Visitors at field days should meet a friendly face on this outdoor robot, and this part is that face, from the chin to just above the eyes. Take the neck post's axis at the top of the torso as datum. Seen from the side, the head's cap meets the face on a line through 165 mm ahead at 166 mm height, 100 at 162, 65 at 135, 53 at 95 and 42 at 48. The hood behind meets it from there through 47 mm ahead at 26 mm height to 77 at 14. The head is an oval, 180 mm wide and 250 mm deep at 150 mm height, and the face must run into it without a step. The cap carries the face, and the two come off together. It bears no load but a touch. Twenty are needed a year.

Nose, lips, brows and eye sockets make a free-form skin, and with only 20 a year it is printed from PA12 powder, then sanded and painted. No mould has to be paid for, and the chin can curve under without draft.

- **Wall:** about 3.5 mm. The inside follows the hollows of eyes and mouth, so the wall isn't thin there. It doesn't follow the raised features: the nose, which rises up to about 22.5 mm, is solid, and the inside stays simple.
- **Edges:** they are cut on the lines given, so the outline runs on into cap and hood.
- **Hold:** the upper edge is glued to the cap. That suits a part without load, leaves no screw in the face, and lets both come off as one.

The model, in FreeCAD:

```python
"""Face. It looks to -x, and z = 0 is the ground: the neck post's axis at the top of the torso is at x = 315, z = 1350.
The whole head is built first, and the face is cut from it; the camera, its window and all screws lie in cap and hood."""

import math
import FreeCAD as App
import Part
from FreeCAD import Vector

SHELL_T = 3
COLLAR_Z = 1350
HEAD_ROWS = [(COLLAR_Z, 250, 354, 54), (1366, 240, 362, 55), (1380, 208, 376, 60), (1400, 196, 394, 70), (1430, 190, 415, 81), (1465, 187, 430, 88),
             (1500, 186, 436, 90), (1535, 190, 433, 88), (1565, 203, 418, 78), (1588, 230, 390, 58), (1600, 265, 355, 33), (1604, 295, 325, 11)]
FEATURES = [(0, 1440, 13, 12, 20), (0, 1464, 9, 20, 10), (0, 1417, 20, 5, 6), (0, 1404, 17, 5, 6), (0, 1410, 24, 3, -3), (0, 1386, 22, 10, 5),
            (32, 1494, 24, 7, 4), (33, 1476, 18, 11, -9), (34, 1476, 11, 5, 4), (48, 1445, 18, 16, 4)]
HOOD_LINE = [(225, COLLAR_Z - 5), (238, 1364), (268, 1376), (322, 1610)]
HAIR_LINE = [(150, 1516), (215, 1512), (250, 1485), (262, 1445), (273, 1398)]


def eased(rows, heights):
    """Rows at the given heights, on curves that pass through the listed ones and never overshoot them."""
    rates = [[(v - u) / (b[0] - a[0]) for u, v in zip(a, b)] for a, b in zip(rows, rows[1:])]
    slopes = [rates[0], *([2 * p * q / (p + q) if p * q > 0 else 0 for p, q in zip(a, b)] for a, b in zip(rates, rates[1:])), rates[-1]]
    out = []
    for z in heights:
        k = max(i for i in range(len(rows) - 1) if rows[i][0] <= z or i == 0)
        h = rows[k + 1][0] - rows[k][0]
        t = (z - rows[k][0]) / h
        out.append([(1 + 2 * t) * (1 - t) ** 2 * a + t * (1 - t) ** 2 * h * p + t * t * (3 - 2 * t) * b + t * t * (t - 1) * h * q
                    for a, b, p, q in zip(rows[k], rows[k + 1], slopes[k], slopes[k + 1])])
    return out


def head_section(z, front, back, width, wall):
    """An oval, fuller than an ellipse, whose front carries the face's features."""
    points = []
    for k in range(44):
        turn = math.pi * (k / 22 - 1)
        angle = turn - 0.55 * math.sin(turn)  # the points crowd on the face
        cos, sin = (math.copysign(abs(v) ** 0.9, v) for v in (math.cos(angle), math.sin(angle)))
        y = (width - wall) * sin
        rise = sum(high * math.exp(-((side * y - at) / wide) ** 2 - ((z - level) / tall) ** 2)
                   for at, level, wide, tall, high in FEATURES for side in ((1, -1) if at else (1,)) if not wall or high < 0) if cos > 0 else 0
        points.append(Vector((front + back) / 2 - ((back - front) / 2 - wall) * cos - rise, y, z))
    curve = Part.BSplineCurve()
    curve.interpolate(Points=points, PeriodicFlag=True, Parameters=[float(k) for k in range(45)])
    return Part.Wire([curve.toShape()])


def head_body(wall=0):
    heights = [*range(COLLAR_Z, 1505, 7), *range(1514, 1580, 11), 1588, 1594, 1599, 1602, 1604]
    sunk = lambda z: z - wall * min(max((z - 1540) / 45, 0), 1) + wall * math.exp(-((z - 1373) / 16) ** 2) * 0.6 - (z == COLLAR_Z) * bool(wall)
    sections = [head_section(sunk(z), *row[1:], wall) for z, row in zip(heights, eased(HEAD_ROWS, heights))]
    return Part.makeLoft(sections, True, False, False, 8)


def side_prism(points):
    outline = [Vector(x, -120, z) for x, z in points]
    return Part.Face(Part.makePolygon(outline + outline[:1])).extrude(Vector(0, 240, 0))


def hood_x(z):
    (x0, z0), (x1, z1) = HOOD_LINE[-2:]
    return x0 + (x1 - x0) * (z - z0) / (z1 - z0)


def head_shell():
    return head_body().cut(head_body(SHELL_T + 0.5))


face = head_shell().common(
    side_prism([*HOOD_LINE[:-1], (hood_x(HAIR_LINE[-1][1]), HAIR_LINE[-1][1]), *HAIR_LINE[-2::-1], (140, HOOD_LINE[0][1])]))

result = face
Part.show(result)
```
